- Holds the fixed contacts of one phase in an oil-immersed rotary switch; three are stacked.
- Datum: rotor axis, seen from the contact side.
- Rotor: blades sweep a radius of 76 mm through the deck's middle.
- Contacts: at 45° below horizontal left and right, and 45° above on the left. Each is held by an M8 at radius 92 and an M10 at radius 114.
- Frame: four M10 rods at radius 94, above, below, left and right.
- Cables: 13 mm thick, running past 155 mm to each side of the axis. They kick in a short circuit and need tying at 60 and 20 mm above and 20 mm below the axis. Others come in level from each side, 81 mm below it.
- The blades accept a contact up to 2.7 mm off their middle, with the whole stack's errors added up.
- 13.2 kV, 95 kV impulse, hot oil. 900 a year.

This plate is insulator, contact carrier and cable brace at once. G10 glass-epoxy stays stiff in hot oil and holds bolted contacts without inserts.

The middle opening is 160 mm, 4 mm clear of the blades. A height of 216 mm leaves 8.75 mm of laminate on both sides of the upper and lower rod holes. The width is 296 mm, so the edges just meet the passing cables, which lie against them and are lashed through three slots on each side. Two more slots near the lower corners hold the cables that come in level.

At 8 mm thick, the sheet is faced before it is routed. Laminate varies as supplied, and three decks in a stack would pass that variation on to the contacts.

All holes and slots are cut in one set-up from the flat sheet, with corners rounded to 20 mm.

The part in build123d (millimetres):

```python
"""Switch deck. Its wings brace the loop leads, which are lashed on through the slots."""

from math import cos, radians, sin
from build123d import *

SIDES = (-1, 1)  # left, right
CLEAR = {5: 5.5, 6: 6.6, 8: 9, 10: 11, 12: 13.5, 16: 17}
HV_Y, WELL_SPOTS = 220, ((155, 1080), (220, 940), (85, 790))  # the bushings that the cables come from: distance to each side of the rotor axis, and height over the ground, as in SWITCH
SWITCH = (HV_Y, 960)
TIE_SLOT = (16, 6)
TIE_SLOT_IN = 9
DECK_T = 8
DECK_W = 216
POST_R = 94
LOOP_D, LOOP_OUT, LOOP_ZS = 13.2, WELL_SPOTS[0][0], (WELL_SPOTS[0][1] - 60, WELL_SPOTS[1][1])  # the loop leads, which are the cables that pass the deck's edges: thickness, distance from the axis, heights of the upper and lower ties over the ground
DECK_L = 2 * LOOP_OUT - round(LOOP_D + 1)
CONTACT_BOLT_RS = (92, 114)
FEED_ANGLES = (-45, -135)
COMMON_ANGLE = 135
CONTACT_ANGLES = (*FEED_ANGLES, COMMON_ANGLE)
CONTACT_BOLT_DS = (8, 10)
SPACER_BORE = 10.5
BLADE_R = 76
DECK_HOLE_R = BLADE_R + 4


def polar(r, angle):
    return r * cos(radians(angle)), r * sin(radians(angle))


ties = [(DECK_L / 2 - TIE_SLOT_IN, z - SWITCH[1]) for z in (*LOOP_ZS, sum(LOOP_ZS) / 2)]
with BuildPart() as deck:
    with BuildSketch():
        RectangleRounded(DECK_L, DECK_W, 20)
        with Locations(*[(s * y, z) for y, z in ties for s in SIDES]):
            SlotOverall(*TIE_SLOT, rotation=90, mode=Mode.SUBTRACT)
        with Locations(*[(s * (DECK_L / 2 - 20), polar(CONTACT_BOLT_RS[1], FEED_ANGLES[0])[1] + 10) for s in SIDES]):
            SlotOverall(*TIE_SLOT, mode=Mode.SUBTRACT)
        Circle(DECK_HOLE_R, mode=Mode.SUBTRACT)
        with PolarLocations(POST_R, 4):
            Circle(SPACER_BORE / 2, mode=Mode.SUBTRACT)
        for r, d in zip(CONTACT_BOLT_RS, CONTACT_BOLT_DS):
            with Locations(*[polar(r, a) for a in CONTACT_ANGLES]):
                Circle(CLEAR[d] / 2, mode=Mode.SUBTRACT)
    extrude(amount=DECK_T)

result = deck.part
```
